Job: lift a quarter of a 71 g quadcopter, turning clockwise seen from above.

The motor's top face is zero height. Its 1.0 mm plain shaft ends at +5.0. A fixed collar, 4.2 mm across, reaches +1.6 round the shaft. The guard ring has a 23.5 mm bore radius and stands from +0.8 to +7.8; keep at least 1.5 mm from it.

Hover needs 0.174 N. The motor is rated at 0.85 mN m, and I expect about 35,200 rpm. Full throttle on a fresh cell reaches about 44,000 rpm and 1.2 mN m. Blades will hit fingers, curtains and walls, at 0–40 °C. The user must be able to pull a damaged one off and push on a new one.

Two go on each craft: 400,000 a year.

PP is light and bends when a blade hits something, and one moulding parted along the blades gives hub and twist together.

The tips reach radius 20.7 mm, 2.8 mm from the ring. Pitch falls from 38° at the root to 13° at the tip, because the tip moves faster. The chord is widest, 6.9 mm, at mid-blade. Blades are 0.85 mm thick in the middle and 0.45 at the edges.

At 44,000 rpm a blade of about 0.06 g, centred near 11.5 mm, pulls with 15 N. Over a root of roughly 2.4 mm² that is about 6 MPa, low for PP.

The bore is 0.96 mm, held to 0.92–0.98, so every propeller grips the 1.0 shaft over about 2.6 mm. Its hold after long storage is to be tested. The stem ends 0.5 mm above the collar. The domed hub is cored from below to a skirt of about 0.8 mm, and a rib ties the blade roots to the stem. Above the shaft's end the stem stays solid, 2.8 mm across: it cools last, and the dome may sink there.

CAD program (CadQuery, mm):

```python
"""Clockwise propeller. z = 0 is the foot of the hub's dome, 7.6 mm above the motor's top face; MOTOR_BOTTOM, MOTOR_TOP and PROP_Z are heights above the craft's floor."""

import math
import cadquery as cq

DRAFT = 0.6  # degrees, on the rib
MOTOR_L = 16
MOTOR_BOTTOM = 4.4
SHAFT_OUT = 5
MOTOR_TOP = MOTOR_BOTTOM + MOTOR_L
PROP_Z, HUB_D, HUB_DEPTH, HUB_STEM_D, HUB_STEM_DEPTH, PROP_BORE = 28, 6.6, 3, 2.8, 5.5, 0.96
BLADE = [(2.5, 3.0, 0.0, -1.3, 38), (5.5, 4.9, -0.3, -1.4, 31), (8.5, 6.6, -0.7, -1.4, 25), (11.5, 6.9, -0.7, -1.3, 21),
         (14.5, 6.1, -0.4, -1.2, 18), (17.6, 4.7, 0.0, -1.1, 15), (20.6, 2.4, 0.4, -1.0, 13)]  # radius, chord, lead, height, pitch angle
BLADE_T, BLADE_EDGE, BLADE_CAMBER = 0.85, 0.45, 0.05


def tan(degrees):
    return math.tan(math.radians(degrees))


def polar(radius, degrees):
    return radius * math.cos(math.radians(degrees)), radius * math.sin(math.radians(degrees))


def turned(profile):
    """A profile of (radius, z) corners, revolved about an upright axis."""
    return cq.Workplane("XZ").polyline(profile).close().revolve(360, (0, 0, 0), (0, 1, 0))


def blade_line(row, hand, u, lift=0.0):
    """A point (y, z) of a blade's camber line; u runs from -1 at the trailing edge to 1 at the leading edge."""
    _, chord, lead, height, pitch = row
    y, z = polar(u * chord / 2, pitch)
    return hand * (lead + y), height + z + BLADE_CAMBER * chord * (1 - u * u) + lift


def blade(hand):
    def section(row):
        thick = BLADE_T / math.cos(math.radians(row[4])) / 2
        upper, lower = ([blade_line(row, hand, u, s * (BLADE_EDGE / 2 if u else thick)) for u in (-1, 0, 1)] for s in (1, -1))
        return (
            cq.Workplane("YZ", origin=(row[0], 0, 0))
            .moveTo(*upper[0])
            .threePointArc(upper[1], upper[2])
            .lineTo(*lower[2])
            .threePointArc(lower[1], lower[0])
            .close()
            .val()
        )
    return cq.Workplane(obj=cq.Solid.makeLoft([section(row) for row in BLADE]))


hand = -1

r, stem, bore, floor = HUB_D / 2, HUB_STEM_D / 2, PROP_BORE / 2, MOTOR_TOP + SHAFT_OUT - PROP_Z
hub = (
    cq.Workplane("XZ")
    .moveTo(0, -HUB_STEM_DEPTH)
    .lineTo(stem, -HUB_STEM_DEPTH)
    .lineTo(stem, -HUB_DEPTH)
    .lineTo(r - 0.2, -HUB_DEPTH)
    .lineTo(r, -HUB_DEPTH + 0.3)
    .lineTo(r, 0)
    .threePointArc(polar(r, 45), (0, r))
    .close()
    .revolve(360, (0, 0, 0), (0, 1, 0))
)
core = turned([(stem, -HUB_DEPTH - 0.1), (r - 0.8, -HUB_DEPTH - 0.1), (r - 0.87, 0.3), (stem + 0.07, 1.3)])

rib_l, rib_t, rib_z0, rib_z1 = 2 * r - 1, 0.7, 0.2 - HUB_DEPTH, 1.35
spread = 2 * (rib_z1 - rib_z0) * tan(DRAFT)
rib = (
    cq.Workplane("XY", origin=(0, 0, rib_z0))
    .rect(rib_l, rib_t)
    .workplane(offset=rib_z1 - rib_z0)
    .rect(rib_l + spread, rib_t + spread)
    .loft(ruled=True)
)
shaft_hole = turned([(0, -HUB_STEM_DEPTH), (bore + 0.3, -HUB_STEM_DEPTH), (bore, -HUB_STEM_DEPTH + 0.3), (bore, floor), (0, floor)])

result = (
    hub
    .union(blade(hand))
    .union(blade(hand).rotate((0, 0, 0), (0, 0, 1), 180))
    .cut(core)  # cored from below
    .union(rib)  # a rib ties the blades' roots to the stem
    .cut(shaft_hole)
)
```
